One or more stacked fibre cassettes and their 2 mm cover are clamped on an M5 stud and must come free without a tool each time a splice is redone. The cover and the cassette below it have an 8.2 mm bore round the stud, 8.8 mm deep from the cover's top. With the tallest stack, the stud ends 10.5 mm above the cover and the enclosure's lid is 12 mm above it; 4,000 are needed a year.

Plastic on a steel stud saves the stud's thread from wear, but a plastic thread needs length: two diameters, or 10 mm. All of that above the cover would nearly touch the lid on a full stack. So the nut is 5.5 mm high and a neck continues the thread 4.5 mm down into the bore. The neck is 7.6 mm across, which leaves 0.3 mm a side.

It is PA6, moulded with a plain hole and tapped afterwards, which avoids an unscrewing core in the tool.

The grip is 16 mm across with 12 flutes. It stands on a 10.5 mm hub, 2 mm high, so fingertips can get under the rim, and the hub's face bears on the cover round the bore. A ring-shaped recess, 1.5 mm deep in the top, takes out thickness between rim and core. Fillets of 0.5 mm ease the corners.

CAD program (CadQuery, mm):

```python
"""Hand nut."""

import cadquery as cq

STUD_D = 5
HAND_NUT_D = 16
HAND_NUT_H = 5.5
HUB_D = 10.5
HUB_H = 2
CROWN_D = 9
FLUTES = 12
NECK_D = 7.6
NECK_L = 2 * STUD_D - HAND_NUT_H

grip_h = HAND_NUT_H - HUB_H - 0.5
nut = (
    cq.Workplane("XY", origin=(0, 0, HUB_H))
    .circle(HAND_NUT_D / 2)
    .extrude(grip_h)
    .polarArray(HAND_NUT_D / 2 + 0.2, 180 / FLUTES, 360, FLUTES)
    .circle(0.6)
    .cutBlind(grip_h)
)

hub = cq.Workplane("XY").circle(HUB_D / 2).extrude(HUB_H)
top = cq.Solid.makeCone(
    HAND_NUT_D / 2 - 0.5, HAND_NUT_D / 2 - 1, 0.5, pnt=cq.Vector(0, 0, HAND_NUT_H - 0.5)
)
groove = (
    cq.Workplane("XY", origin=(0, 0, HAND_NUT_H))
    .circle(HAND_NUT_D / 2 - 2.2)
    .circle(CROWN_D / 2)
    .extrude(-1.5)
)
nut = nut.union(hub).union(cq.Workplane(obj=top)).cut(groove)

nut = (
    nut.edges("%CIRCLE")
    .filter(lambda e: e.IsClosed() and 0 < e.Center().z < HAND_NUT_H - 1)
    .fillet(0.5)
)

neck = cq.Solid.makeCone(NECK_D / 2 - 0.1, NECK_D / 2, NECK_L, pnt=cq.Vector(0, 0, -NECK_L))
nut = nut.union(cq.Workplane(obj=neck)).faces("<Z").workplane().hole(STUD_D)

result = nut
```
